- Job: the long side member of a remote-controlled mower's welded frame. One design must serve left and right.
- Datum: the frame's front outer corner. The frame is 835 mm long outside; an end beam, 30 mm wide and 50 mm high, meets the member at each corner.
- Outer face: two outriggers, 30 wide and 50 high, centred at 270 and 565 mm. A drive plate is located by 6 mm pins at 668 and 758 mm.
- Inner face: a 30 mm square cross tube at 500 mm. Shaft hangers are located by pairs of 6 mm pins, 26 mm apart, centred at 270 and 630 mm. All pins are at mid-height.
- The body shell needs M6 threads in the outer face at 195 and 475 mm, mid-height, and one in the top at 115 mm.
- Load: 600 N down on either end, 270 mm beyond an outrigger.
- Wet grass and rain. 600 a year.

The outriggers and end beams are 50 mm high, so a 30 × 50 × 2 mm tube in S235 lets their walls run on into its own. The end load gives 600 × 0.27 = 162 N m at the outrigger, about 42 MPa.

The tube is sawn with a 45 degree mitre at each end, 835 mm long outside and 775 mm inside. The corners then close without end caps.

A 2 mm wall is too thin to tap M6, so 9 mm holes take rivet nuts. At 115 mm the hole goes through top and bottom: one end holds the nut and the other drains the tube. As every hole lies on a middle line, the rail can be turned over for the other side. The 6 mm pin holes sit at mid-height, where bending stress is least, and place the plates while they are tacked.

The model, in build123d:

```python
"""Frame rail. Its +y wall is the outer one.
The origin is the tube's middle, with x toward the rear; the frame's front outer corner lies at x = -417.5, y = 15.
The constants give places along the frame from a point 315 mm behind that corner."""

import math
from build123d import *

SIDES = (-1, 1)  # toward the front, toward the rear
RIVET_NUT = {6: (9, 13, 15.5, 6.5), 8: (11, 16, 18, 8)}  # hole, head, length, thread
SPROCKET = (398, 238)
RAIL_W = 30
RAIL_H = 50
TUBE_WALL = 2
TUBE_R = 3
FRAME_FRONT = -315
FRAME_REAR = 520
FRAME_Y = (FRAME_FRONT + FRAME_REAR) / 2
JIG_D, HANGER_JIG, MOTOR_PLATE_JIG = 6, 13, 45  # two pins locate each plate on its rail while it is tacked
SIDE_PIN_Y = -200
SIDE_SCREW_YS = (-120, 160)
SHAFT_YS = (-45, 315)


def polar(radius, degrees, centre=(0, 0)):
    return centre[0] + radius * math.cos(math.radians(degrees)), centre[1] + radius * math.sin(math.radians(degrees))


def pierce(plane, points, d, t):
    """Round holes through the sheet on plane, at points of the piece or of that plane."""
    spots = [plane.to_local_coords(Vector(p)) if len(p) == 3 else Vector(p) for p in points]
    with Locations(*[plane * Pos(p.X, p.Y, t / 2) for p in spots]):
        Cylinder(d / 2, t + 0.2, mode=Mode.SUBTRACT)


def box_section(w, h):
    with BuildSketch(mode=Mode.PRIVATE) as section:
        RectangleRounded(w, h, TUBE_R)
        RectangleRounded(w - 2 * TUBE_WALL, h - 2 * TUBE_WALL, TUBE_R - TUBE_WALL, mode=Mode.SUBTRACT)
    return section.sketch


def tube(length, w, h, start=0, end=0):
    """Adds a tube along x about the origin, length on its axis; a mitre shortens its -y side by that angle."""
    extrude(Plane.YZ * box_section(w, h), length / 2 + w, both=True)
    for way, mitre in ((-1, start), (1, end)):
        split(bisect_by=Plane((way * length / 2, 0, 0), z_dir=(*polar(1, -mitre if way > 0 else 180 + mitre), 0)), keep=Keep.BOTTOM)


HANGER_JIG_YS = [y + side * HANGER_JIG for y in SHAFT_YS for side in SIDES]
MOTOR_PLATE_JIG_YS = [SPROCKET[0] + side * MOTOR_PLATE_JIG for side in SIDES]

along = lambda ys: [(y - FRAME_Y, 0) for y in ys]
outer, inner = Plane.XZ.offset(-RAIL_W / 2), Plane.XZ.offset(RAIL_W / 2 - TUBE_WALL)
with BuildPart() as rail:
    tube(FRAME_REAR - FRAME_FRONT - RAIL_W, RAIL_W, RAIL_H, 45, 45)
    with Locations(*along([SIDE_PIN_Y])):  # a rivet nut above, a drain below
        Cylinder(RIVET_NUT[6][0] / 2, RAIL_H, mode=Mode.SUBTRACT)
    pierce(outer, along(SIDE_SCREW_YS), RIVET_NUT[6][0], TUBE_WALL)
    pierce(outer, along(MOTOR_PLATE_JIG_YS), JIG_D, TUBE_WALL)
    pierce(inner, along(HANGER_JIG_YS), JIG_D, TUBE_WALL)

result = rail.part
```
